At the front of each foot of a walking robot, this upright lug takes the drive of the ankle roll servo down into the sole. Two per robot, twenty a year; dry floors.

Datum: the roll axis, which runs fore and aft.
- The servo's nylon horn lies against the lug's rear face. It is 20 mm across, with four pilot holes for 2.2 mm tapping screws, 9.5 mm long, on a 14 mm circle. Its central M3 screw, with a 5.6 mm head, must stay reachable from the front.
- The sole is 3 mm thick, and its top is 20.2 mm below the axis. It reaches 24 mm inward and 44 mm outward. It has slots for two tabs 10 mm wide, centred 9 mm inward and 13 mm outward.
- The ankle pitch servo's post reaches over the lug and doesn't roll with the foot. Its underside is 13 mm above the axis.

The servo stalls at 1.1 N m, and the foot rolls by ±20°. The robot weighs 14 N and may stand on this foot alone.

Torque comes in at the horn and leaves through two tabs 22 mm apart, so each tab sees 1.1 / 0.022 = 50 N, up or down. On the two broad faces of a 10 × 3 mm tab that is 50 / 60 = 0.8 MPa of shear in the cement. Clear acrylic 3 mm thick therefore does, cut by laser, with its horn holes drilled in a jig.

A nose of 12 mm radius backs the whole horn, and stays 1 mm below the post above it as the foot rolls. Its flanks run down to a base from 16 mm inward to 32 mm outward, longer on the side where the sole reaches farther. The last 8 mm above the sole are upright.

The tabs are 3 mm long and end flush with the sole's underside.

The four screw holes are 2.4 mm. A screw carries 1.1 / (4 × 0.007) = 39 N at stall, or 6 MPa on the sheet. The 6 mm hole in the middle passes the centre screw and its driver.

CAD program (build123d, mm):

```python
"""Foot horn lug, drawn lying flat: the roll axis is z, +y is up and +x is outward; z = 0 is the middle of the sheet."""

import math
from build123d import *

ROLL_HEIGHT = 24
THIN = 3
PAD = 0.8
LEAD_IN = 0.5
WEB = 3
HORN_CIRCLE = 14
HORN_CLEAR = 2.4
HORN_ACCESS = 6
NOSE = 12                        # radius round the roll axis
FOOT_LUG, FOOT_LUG_SIDE, FOOT_TABS, FOOT_TAB = (-16, 32), 8, (-9, 13), 10
FOOT_LUG_H = ROLL_HEIGHT - PAD - THIN


def tab(x, y, heading, width, length):
    """A tab that stands out from (x, y), with a lead-in at its tip."""
    w = width / 2
    with Locations(Location((x, y), heading)):
        Polygon((0, -w), (length - LEAD_IN, -w), (length, LEAD_IN - w), (length, w - LEAD_IN), (length - LEAD_IN, w), (0, w), align=None)


def windows(*openings):
    for x, y, width, height in openings:
        with Locations((x, y)):
            RectangleRounded(width, height, WEB, mode=Mode.SUBTRACT)


def lug(left, right, shoulder, base):
    """A lug round the origin, whose flanks run down to a base from left to right."""
    def touch(x, way):
        angle = math.atan2(shoulder, x) + way * math.acos(NOSE / math.hypot(x, shoulder))
        return NOSE * math.cos(angle), NOSE * math.sin(angle)
    Polygon((left, base), (right, base), (right, shoulder), touch(right, 1), touch(left, -1), (left, shoulder), align=None)
    Circle(NOSE)


def horn_holes(x=0, y=0):
    """The four screw holes of a horn on that axis."""
    r = HORN_CIRCLE / 2 * math.sqrt(0.5)
    return [(x + i * r, y + j * r) for i in (-1, 1) for j in (-1, 1)]


def holes(centres, d):
    with Locations(*centres):
        Hole(d / 2)


def horn_face(*axes, clearance=HORN_CLEAR):
    holes(axes, HORN_ACCESS)
    holes([hole for axis in axes for hole in horn_holes(*axis)], clearance)


def foot_lug_outline(*openings):
    with BuildSketch() as outline:
        lug(*FOOT_LUG, FOOT_LUG_SIDE - FOOT_LUG_H, -FOOT_LUG_H)
        for x in FOOT_TABS:
            tab(x, -FOOT_LUG_H, -90, FOOT_TAB, THIN)
        windows(*openings)
    return outline.sketch


with BuildPart() as piece:
    extrude(foot_lug_outline(), THIN / 2, both=True)
    horn_face((0, 0))

result = piece.part
```
